From outside a locked bathroom, someone must open the door with a coin or a flat screwdriver. This rotor takes that turn to the cam. All distances run along the axis from the middle of the cylinder.

- **Housing:** 13 mm bore from 5 to 33; recess 14.3 mm across from 33 to the face at 35. The rotor may stand 2 mm proud.
- **Cam:** 13.1 mm pocket, its floor at 1.25 and its rim at 4.25; it floats 0.1.
- **Clip:** 0.5 thick, grips a 12 mm diameter and bears outward on the housing at 5. End play 0.25.
- **Coupling bar:** 3 thick, 9.5 wide, ending at 5.4 on the axis with a 10 mm end radius. The outside slot lies in the bar's plane.

It carries 1.2 Nm both ways, in damp air, with a dark metal look. We need 20,000 a year.

I turn it from C360 brass bar and plate it with black nickel. The 12.92 mm journal starts 1.55 mm from the middle, 0.3 clear of the cam's web. A 14 mm head stops it on the recess floor.

The clip groove is 12 mm in diameter and 0.6 wide, starting at 4.25, which gives the 0.25 end play. The drive slot beside it needs care: it is 3.2 wide and 4 deep, and a flat floor would cut through the groove. A floor of 10 mm radius, left by a round cutter, keeps 0.45 mm of brass between them and matches the bar's end.

The head stands 1 mm proud with a 0.9 chamfer. Its slot is 2 mm wide and 2.2 deep and runs right across. Thicker coins stay out, but a screwdriver has less slack. Both slots are cut in one holding, so they lie in one plane.

CAD program (CadQuery, mm):

```python
"""Coin rotor. z runs outward from its inner end, which lies 1.55 mm from the middle of the cylinder."""

import cadquery as cq

LENGTH = 70
WINDOW_W = 10
RECESS_D = 14.3
BORE_D, RECESS_DEPTH = 13, 2
WEB_T = 2.5
BAR_T = 3
BAR_PLAY = 0.2
DRIVE_SLOT_W, DRIVE_SLOT_DEPTH, DRIVE_SLOT_R = BAR_T + BAR_PLAY, 4, 10  # its round floor runs out short of the clip groove
GROOVE_D, GROOVE_W, END_PLAY = 12, 0.6, 0.25  # the rotor keeps 0.07 to 0.35 of end play, plated and at the parts' tolerances
CLIP_T = 0.5
PLAY = 0.08  # of the journal in its bore; the plating takes up to half of it
JOURNAL_D = BORE_D - PLAY
RELIEF_D = 12.5
LEAD_IN = 0.4
HEAD_D = RECESS_D - 0.3
RECESS_AT = LENGTH / 2 - RECESS_DEPTH
ROTOR_AT = WEB_T / 2 + 0.3  # inner end, from the middle of the cylinder
JOURNAL_L = RECESS_AT - ROTOR_AT
GROOVE_AT = WINDOW_W / 2 - END_PLAY - CLIP_T - ROTOR_AT
HEAD_PROUD, HEAD_CHAMFER, COIN_SLOT_W = 1, 0.9, 2
COIN_SLOT_DEPTH = 2.2
COIN_ROTOR_L = JOURNAL_L + RECESS_DEPTH + HEAD_PROUD


def ring(inner_d, z):
    """Cutter for a groove of GROOVE_W, from z up."""
    return (
        cq.Workplane("XY", origin=(0, 0, z))
        .circle(inner_d / 2 + 1)
        .circle(inner_d / 2)
        .extrude(GROOVE_W)
    )


def rotor_body(head_l):
    """Journal, head, clip groove, relief under the head, and drive slot."""
    journal = (
        cq.Workplane("XY")
        .circle(JOURNAL_D / 2)
        .extrude(JOURNAL_L)
        .faces("<Z")
        .edges()
        .chamfer(LEAD_IN)
    )
    head = cq.Workplane("XY", origin=(0, 0, JOURNAL_L)).circle(HEAD_D / 2).extrude(head_l)
    drive_slot = (
        cq.Workplane("XZ")
        .center(0, DRIVE_SLOT_DEPTH - DRIVE_SLOT_R)
        .circle(DRIVE_SLOT_R)
        .extrude(DRIVE_SLOT_W / 2, both=True)
    )
    return (
        journal.union(head)
        .cut(ring(GROOVE_D, GROOVE_AT))
        .cut(ring(RELIEF_D, JOURNAL_L - GROOVE_W))
        .cut(drive_slot)
    )


coin_slot = cq.Workplane("XY", origin=(0, 0, COIN_ROTOR_L - COIN_SLOT_DEPTH)).box(
    2 * HEAD_D, COIN_SLOT_W, COIN_SLOT_DEPTH, centered=(True, True, False)
)

result = (
    rotor_body(COIN_ROTOR_L - JOURNAL_L)
    .faces(">Z")
    .edges()
    .chamfer(HEAD_CHAMFER)
    .cut(coin_slot)
)
```
